Something has to clamp two bearing inner rings on a small screw shaft and stay put at 11,400 rpm, in both directions of turning. The shaft offers an M5 x 0.5 thread that runs 5.5 mm back from the face of a 10.2 mm spacer, which is your datum. A coupling begins right behind the thread.

It is tightened to 0.9 N m, which gives about 1,000 N of clamp, while the shaft is held at its far end. It sits in a bracket whose 20 mm bore is open at the coupling's end. The fitter puts it on and tightens it from there, before the coupling is fitted, and also reaches it through openings in the bracket's side and top. It must come off again for a bearing change without a spoilt thread. Its clamping face must be square to the thread. Indoor air, some grease. 12,000 a year.

The fine thread gives the clamp, but friction alone won't hold it through starts and reversals, so it needs a lock. There is no length for a second nut. I put an M3 set screw in from the side, with a brass tip that grips the shaft's thread without marking it. Its hole is countersunk to 4 mm so the screw starts easily.

The nut is 5 mm wide, which gives about nine full threads and stays clear of the coupling. At 16 mm outside it leaves 2 mm to the bracket's bore. A hexagon would be hard to reach there, so two 2 mm holes on an 11 mm circle take a pin spanner. At 0.9 N m each pin pushes with 900 / 11 = 82 N.

It is turned from C45, with thread and clamping face cut in one chucking so that they are square. The side hole and pin holes are drilled in a jig, and the nut is blackened.

CAD program (build123d, mm):

```python
"""Lock nut. x runs along the shaft toward the spacer: the clamping face, which meets the spacer's face, is x = 5, and x = 0 is the face toward the coupling."""

import math
from build123d import *

LEAD_IN = 0.3
JOURNAL_D = 5
LOCK_NUT_D = 16
LOCK_NUT_W = 5
LOCK_NUT_BEVEL = 0.4
SET_SCREW_ANGLE, SET_SCREW_SINK_D = 140, 4  # degrees from +y toward +z; its hole is countersunk
PIN_HOLE_D, PIN_HOLE_PCD = 2, 11  # for a pin spanner
UP = (Align.CENTER, Align.CENTER, Align.MIN)


def mouth(at, out):
    """The place of a hole or screw at a point of a face that looks along out."""
    return Plane(origin=at, z_dir=out).location


def radial(degrees):
    """A direction across the screw, from +y toward +z."""
    return Vector(0, math.cos(math.radians(degrees)), math.sin(math.radians(degrees)))


def turned(outline, axis=Axis.X):
    """A solid of revolution about x, from points (x, diameter); about z with axis=Axis.Z."""
    with BuildPart() as solid:
        with BuildSketch(Plane.XY if axis == Axis.X else Plane.ZX):
            Polygon(*[(x, d / 2) for x, d in outline], align=None)
        revolve(axis=axis)
    return solid.part


def countersink(d):
    """A 90 degree cone that goes down from z = 0."""
    return turned([(0, 0), (0, d), (-d / 2, 0)], Axis.Z)


c, b = LEAD_IN, LOCK_NUT_BEVEL
with BuildPart() as nut:
    add(turned([(c, JOURNAL_D), (0, JOURNAL_D + 2 * c), (0, LOCK_NUT_D - 2 * b), (b, LOCK_NUT_D), (LOCK_NUT_W - b, LOCK_NUT_D),
                (LOCK_NUT_W, LOCK_NUT_D - 2 * b), (LOCK_NUT_W, JOURNAL_D + 2 * c), (LOCK_NUT_W - c, JOURNAL_D)]))
    with Locations(mouth((LOCK_NUT_W / 2, 0, 0), radial(SET_SCREW_ANGLE))):
        Cylinder(3 / 2, LOCK_NUT_D, align=UP, mode=Mode.SUBTRACT)  # M3
        with Locations((0, 0, LOCK_NUT_D / 2)):
            add(countersink(SET_SCREW_SINK_D), mode=Mode.SUBTRACT)
    with Locations(*[mouth(radial(SET_SCREW_ANGLE + a) * PIN_HOLE_PCD / 2, (1, 0, 0)) for a in (-90, 90)]):
        Cylinder(PIN_HOLE_D / 2, LOCK_NUT_W, align=UP, mode=Mode.SUBTRACT)

result = nut.part
```
